Datum: middle of the circuit board's top face.

- Covers a 50 x 45 mm circuit board on the back of a climber's hand.
- The board has 2.2 mm holes at ±22 / ±19.5 mm. A tray below holds it, 54 x 49 mm outside; screw heads can seat 3.2 mm under the datum.
- Four wire sockets, 13.25 wide and 4.25 high, face outward: two on the front edge at ±8, one on each side edge at +9. A battery socket, 9.9 x 5.5, faces the rear edge at 13.5.
- On the side edges at -6: a USB Micro-B socket on the + side (plug grip 10.6 mm wide and 8.5 high; the tray's rim is notched 12 mm wide there, down to 3 mm under the datum) and a slide switch on the - side.
- Two lamps at -17.7 / -0.4 and 18.2 / -3, and a button at 0.5 / 0.2, need access from above.
- The board is free of parts, and backed by the tray, at -4.3 / 0.6.
- Load: 200 N, spread over the top. Sweat.
- 20 a year.

The seven openings on four sides all run out at the lower edge, so a mould could make them without slides. But 20 a year don't pay for a mould, and powder-printed PA12 needs none.

The lid matches the tray at 54 x 49 mm, with 1.5 mm walls. Inside it is 6 mm high, over the 5.5 mm battery socket. The roof is 2 mm. Held only at its rim, it would sink about 1 mm in the middle under 200 N, so a 3 mm pillar passes load to the board where the tray backs it.

Four 4.8 mm bosses stand over the board's holes, with 1.6 mm pilots for 2 x 8 tapping screws from below. After 3.2 mm of tray and board, 4.8 mm of screw is left in a 6 mm pilot, and the roof stays closed.

The windows for the wire sockets are slightly narrower than the sockets, so the walls cover their ends. The USB window is 12 mm wide for the plug's grip, and 5.6 mm high: with the 3 mm of the tray's notch, that leaves 8.6 mm for the grip's 8.5. Three 1.5 mm holes serve lamps and button. The roof's edge is rounded at 2 mm against snagging.

CAD program (build123d, mm):

```python
"""Board lid. It stands on the board's face; plugs, USB socket and switch lie recessed in its windows."""

from build123d import *

MAIN_W = 50
MAIN_L = 45
MAIN_R = 2
SCREW_INSET = 3
USB_V, SWITCH_V = -6, -6  # along the board's two side edges
LAMPS, BOOT_BUTTON = ((-17.7, -0.4), (18.2, -3)), (0.5, 0.2)
SOCKET_W = 13.25
SOCKET_H = 4.25
SOCKET_SIDE = 0.95
SOCKET_U, SOCKET_V = MAIN_W / 2 - 0.8, MAIN_L / 2 - 0.8
SOCKET_SEATS = [(-SOCKET_U, 9, -90), (-8, SOCKET_V, 180), (8, SOCKET_V, 180), (SOCKET_U, 9, 90)]  # middle of the mouth, and its turn
CELL_SOCKET_SEAT = (13.5, -SOCKET_V, 0)
CELL_SOCKET = (9.9, 6, 5.5)
CASE_WALL = 1.5
CASE_PLAY = 0.5
CASE_W, CASE_L, CASE_R = (size + k * (CASE_WALL + CASE_PLAY) for size, k in ((MAIN_W, 2), (MAIN_L, 2), (MAIN_R, 1)))
LID_ROOM, LID_ROOF, LID_EDGE_R, BOSS_D, PILOT_D, PEEP_D = 6, 2, 2, 4.8, 1.6, 1.5
PILLAR, PILLAR_D = (-4.3, 0.6), 3  # props the roof's middle on the board, over a post of the tray
USB_WINDOW, SWITCH_WINDOW = (12, 5.6), (8, 5.5)  # the first, with the tray's notch below it, for a USB Micro-B plug's 10.6 x 8.5 grip


def screw_holes():
    return [(i * (MAIN_W / 2 - SCREW_INSET), j * (MAIN_L / 2 - SCREW_INSET)) for i in (-1, 1) for j in (-1, 1)]


windows = [*((seat, SOCKET_W - SOCKET_SIDE, SOCKET_H) for seat in SOCKET_SEATS), (CELL_SOCKET_SEAT, CELL_SOCKET[0] - SOCKET_SIDE, CELL_SOCKET[2]),
           ((SOCKET_U, USB_V, 90), *USB_WINDOW), ((-SOCKET_U, SWITCH_V, -90), *SWITCH_WINDOW)]
with BuildPart() as lid:
    with BuildSketch():
        RectangleRounded(CASE_W, CASE_L, CASE_R)
    extrude(amount=LID_ROOM + LID_ROOF)
    fillet(lid.faces().sort_by(Axis.Z)[-1].edges(), LID_EDGE_R)
    with BuildSketch():
        RectangleRounded(CASE_W - 2 * CASE_WALL, CASE_L - 2 * CASE_WALL, CASE_R - CASE_WALL)
        with Locations(*screw_holes()):
            Circle(BOSS_D / 2, mode=Mode.SUBTRACT)
        with Locations(PILLAR):
            Circle(PILLAR_D / 2, mode=Mode.SUBTRACT)
        with Locations(*screw_holes()):
            Circle(PILOT_D / 2)
    extrude(amount=LID_ROOM, mode=Mode.SUBTRACT)
    for (u, v, turn), width, height in windows:
        with Locations(Pos(u, v, 0) * Rot(0, 0, turn)):
            Box(width, 2 * CASE_WALL, height, align=(Align.CENTER, Align.MAX, Align.MIN), mode=Mode.SUBTRACT)
    with BuildSketch(Plane.XY.offset(LID_ROOM)):
        with Locations(*LAMPS, BOOT_BUTTON):
            Circle(PEEP_D / 2)
    extrude(amount=LID_ROOF, mode=Mode.SUBTRACT)

result = lid.part
```
